In a scissor-like pallet lift, two parallel arms must turn as one, while two struts swing on the same axis between them, by 98° relative to the arms over a full stroke. From the middle plane, the struts' bronze bushes, of 16 mm bore, fill the space from 31.5 to 43.5 mm on each side, the arms, 11.5 mm thick, follow from 44.25 to 55.75, and drawbars slide past at 56.75; the arms go on last, one from each side. Design the pin that joins all four: each strut loads it across its axis with up to 8.1 kN, it is never greased, and 1,200 are needed a year.

One stepped pin, 111 mm long, holds everything in line. Its 20 mm middle keeps the struts apart with shoulders at 31.25. Journals of 15.96 run in the bushes. Seats of 14.04 are pressed into 14 mm bores in the arms, so the arms turn together with no keys or clips. The step at 44.25 stops each arm and leaves the strut free.

The ends stop at 55.5, just inside the arms' outer faces, so the drawbars pass.

The struts load the pin 12.5 mm inboard of the arms' middles, which bends it by 8.1 kN × 12.5 mm = 101 N m. The weakest place is the journal's root: at the full 15.96 mm it would bear 101,000 / 399 mm³ = 254 MPa, before any notch. That and dry running on bronze call for 42CrMo4, hardened and ground.

The inner corners at 31.25 and 44.25 can't be sharp: no wheel can grind them so, and a crack would start there. So each journal and each seat has an undercut at its root, 2 mm wide and 0.4 mm deep, with a radius of 0.4 mm. That leaves each bush 10.25 mm of journal, and each arm 8.75 mm of seat. The journal's root then bears 101,000 / 342 mm³ = 295 MPa, and about 2.3 times that in the radius, 680 MPa, where quenched and tempered 42CrMo4 of 20 mm yields at 750 MPa.

It is turned from bright 20 mm bar, so the middle needs no cut.

The model, in build123d:

```python
"""Knee pin."""

from build123d import *

LEAD_IN, SIDE_PLAY = 0.5, 0.5
LINK_T = 12
GRIND = 0.25  # struts and arms are cut from plate as thick as the struts' bushes are long, and ground by this on both faces
LUG_X = 19
STAY_X = LUG_X + LINK_T + SIDE_PLAY
ARM_X = STAY_X + LINK_T + SIDE_PLAY
PIN_D = 16
KNEE_SEAT = 14
PIN_BODY = 20
JOURNAL, PRESS = PIN_D - 0.04, 0.04
UNDERCUT_WIDTH, UNDERCUT_DEPTH, UNDERCUT_RADIUS = 2, 0.4, 0.4  # at the root of each ground journal and seat
UNDERCUT_FLOORS = [r - UNDERCUT_DEPTH for r in (JOURNAL / 2, (KNEE_SEAT + PRESS) / 2)]


def turned(*profile):
    """A solid of revolution about Z, from (radius, z) corners; those on the undercuts' floors are rounded."""
    with BuildPart() as p:
        with BuildSketch(Plane.XZ) as s:
            Polygon(*profile, align=None)
            fillet([v for v in s.vertices() if min(abs(v.X - floor) for floor in UNDERCUT_FLOORS) < 0.001], UNDERCUT_RADIUS)
        revolve(axis=Axis.Z)
    return p.part


def double_ended(half):
    """A pin from the profile of one half."""
    with BuildPart() as p:
        add(turned((0, -half[-1][1]), *[(r, -z) for r, z in reversed(half)], *half, (0, half[-1][1])))
    return p.part


def pin_body(shoulder):
    return [(PIN_BODY / 2, shoulder - LEAD_IN), (PIN_BODY / 2 - LEAD_IN, shoulder)]


def undercut(r, root):
    """Lets the grinding wheel run out at a shoulder, and slopes up to the ground surface."""
    floor, end = r - UNDERCUT_DEPTH, root + UNDERCUT_WIDTH
    return [(floor, root), (floor, end - UNDERCUT_DEPTH), (r, end)]


tight, shoulder, step, end = (KNEE_SEAT + PRESS) / 2, STAY_X - SIDE_PLAY / 2, ARM_X + GRIND, ARM_X + LINK_T - LEAD_IN

result = double_ended([*pin_body(shoulder), *undercut(JOURNAL / 2, shoulder), (JOURNAL / 2, step), *undercut(tight, step), (tight, end - LEAD_IN), (tight - LEAD_IN, end)])
```
